Please design the seal between a robot's cast base and the steel plate that closes it from below. Cables and a circuit board are inside, and wash water collects under the base, so the joint has to reach IP67.

The seat is a machined recess in the underside, 318 mm in diameter and 9 mm deep. Inside it the base is open to a diameter of 280 mm. The plate is a disc 316 mm across and 4 mm thick, held by eighteen M5 screws on a 298 mm circle. Their heads are 2.75 mm high. Neither plate nor heads may reach below the base, because it stands on a flat floor plate.

Coolant and traces of gear oil may touch the seal. It is replaced whenever the plate comes off. 2,000 a year, plus spares.

Depth is tight. The 9 mm recess, less the 4 mm plate and the 2.75 mm heads, leaves 2.25 mm for the squeezed seal. Rubber 2 mm thick, pressed to 1.6 mm, fits with 0.65 mm to spare below the heads.

A flat ring is enough, and it is cut from sheet on a steel-rule die. NBR stands both coolant and oil.

Outside it matches the plate's 316 mm, so it can be laid on the plate by eye and has 1 mm of room in the recess all round. Inside it is 282 mm across, so its edge lies on the machined land when it is laid in. Rubber keeps its volume, so at 1.6 mm the 17 mm wide ring spreads to about 21 mm, and the land is 19 mm wide. The inner edge then bulges 1 to 2 mm into the opening, where it touches nothing and does no harm.

Eighteen holes of 5.5 mm let the screws through and hold the ring in place. Between each hole and the inner edge, 5.25 mm of rubber remains, and 6.25 mm toward the outside.

CAD program (build123d, mm):

```python
"""Bottom gasket."""

import math
from collections import namedtuple
from build123d import *

LEAD_IN = 0.5
GASKET = 2
PITCH = {3: 0.5, 4: 0.7, 5: 0.8, 6: 1, 8: 1.25, 10: 1, 12: 1, 20: 1.5}
TAP_DRILL = {3: 2.5, 4: 3.3, 5: 4.2, 6: 5, 8: 6.8, 10: 9, 12: 11, 20: 18.5}
CLEAR = {3: 3.4, 4: 4.5, 5: 5.5, 6: 6.6, 8: 9, 16: 18}
ADD = Mode.ADD
CUT = Mode.SUBTRACT
CENTRE = [(0, 0)]


def spot(axis, u, v, w):
    """The point at w along an axis and (u, v) across it: x has (y, z), y has (x, z), z has (x, y)."""
    return Vector({"x": (w, u, v), "y": (u, w, v), "z": (u, v, w)}[axis[-1]])


def sense(side):
    return -1 if side[0] == "-" else 1


def polar(radius, angle, about=(0, 0)):
    return about[0] + radius * math.cos(math.radians(angle)), about[1] + radius * math.sin(math.radians(angle))


def bolt_circle(d, count, start=0, about=(0, 0)):
    return [polar(d / 2, start + 360 * k / count, about) for k in range(count)]


def rect(u0, u1, v0, v1, r=0):
    return [(u0, v0, r), (u1, v0, r), (u1, v1, r), (u0, v1, r)]


def rounded_face(points, radii):
    """A flat face through corner points, each rounded by its radius."""
    stations = []
    for k, (p, r) in enumerate(zip(points, radii)):
        back, on = (points[k - 1] - p).normalized(), (points[(k + 1) % len(points)] - p).normalized()
        half = math.radians(back.get_angle(on)) / 2
        stations.append([p + back * (r / math.tan(half)), p + (back + on).normalized() * (r / math.sin(half) - r), p + on * (r / math.tan(half))] if r else [p])
    edges = []
    for here, there in zip(stations, stations[1:] + stations[:1]):
        if len(here) == 3:
            edges.append(Edge.make_three_point_arc(*here))
        if (there[0] - here[-1]).length > 1e-6:
            edges.append(Edge.make_line(here[-1], there[0]))
    return Face(Wire(edges))


def outline(axis, w, corners):
    """A sketch across an axis, from corners (u, v) or (u, v, radius)."""
    return rounded_face([spot(axis, c[0], c[1], w) for c in corners], [c[2] if len(c) > 2 else 0 for c in corners])


def pad(axis, corners, a, b, mode=ADD):
    """Extrudes an outline from a to b."""
    return extrude(outline(axis, min(a, b), corners), abs(b - a), dir=spot(axis, 0, 0, 1), mode=mode)


def turned(axis, profile, at=(0, 0), mode=ADD):
    """Revolves (diameter, w) or (diameter, w, radius) corners."""
    half = rounded_face([spot(axis, at[0] + c[0] / 2, at[1], c[1]) for c in profile], [c[2] if len(c) > 2 else 0 for c in profile])
    return revolve(half, Axis(spot(axis, *at, 0), spot(axis, 0, 0, 1)), mode=mode)


Cut = namedtuple("Cut", "kind side at d top floor")


def drilled(side, at, d, top, floor):
    return Cut("hole", side, at, d, top, floor)


def machine(cuts):
    """Cuts a table of seats, holes and threads into the part being built."""
    tools = []
    for kind, side, at, d, top, floor in cuts:
        if kind == "slot":
            (u0, u1), (v0, v1) = map(sorted, zip(*at))
            tools.append(pad(side, rect(u0 - d / 2, u1 + d / 2, v0 - d / 2, v1 + d / 2, d / 2), top, floor, Mode.PRIVATE))
            continue
        up = sense(side)
        wall = [(d, top), (d, floor)]
        if kind in ("seat", "dowel"):
            wall = [(d + 2 * LEAD_IN, top), (d, top - up * LEAD_IN), (d, floor)]
        if kind == "dowel":
            wall += [(d - 0.25, floor), (d - 0.25, floor - up)]
        if kind == "thread":
            wall += [(TAP_DRILL[d], floor), (TAP_DRILL[d], floor - up * 2 * PITCH[d])]
        tools += [turned(side, [(0, top), *wall, (0, wall[-1][1])], p, Mode.PRIVATE) for p in at]
    add(tools, mode=CUT)


BOTTOM_D = 316
BOTTOM_HOLES = bolt_circle(298, 18, 10)
Flat = namedtuple("Flat", "corners thickness cuts window", defaults=[None])


def disc(d):
    return rect(-d / 2, d / 2, -d / 2, d / 2, d / 2)


def through(at, d, thickness):
    return drilled("+z", at, d, thickness, 0)


BOTTOM_PLATE = Flat(disc(BOTTOM_D), 4, [through(BOTTOM_HOLES, CLEAR[5], 4)])


def gasket(corners, holes, window=None):
    return Flat(corners, GASKET, [through(at, d, GASKET) for at, d in holes], window)


BOTTOM_GASKET = gasket(BOTTOM_PLATE.corners, [(BOTTOM_HOLES, CLEAR[5]), (CENTRE, 282)])
piece = BOTTOM_GASKET

with BuildPart() as part:
    pad("z", piece.corners, 0, piece.thickness)
    if piece.window:
        pad("z", piece.window, 0, piece.thickness, CUT)
    if piece.cuts:
        machine(piece.cuts)

result = part.part
```
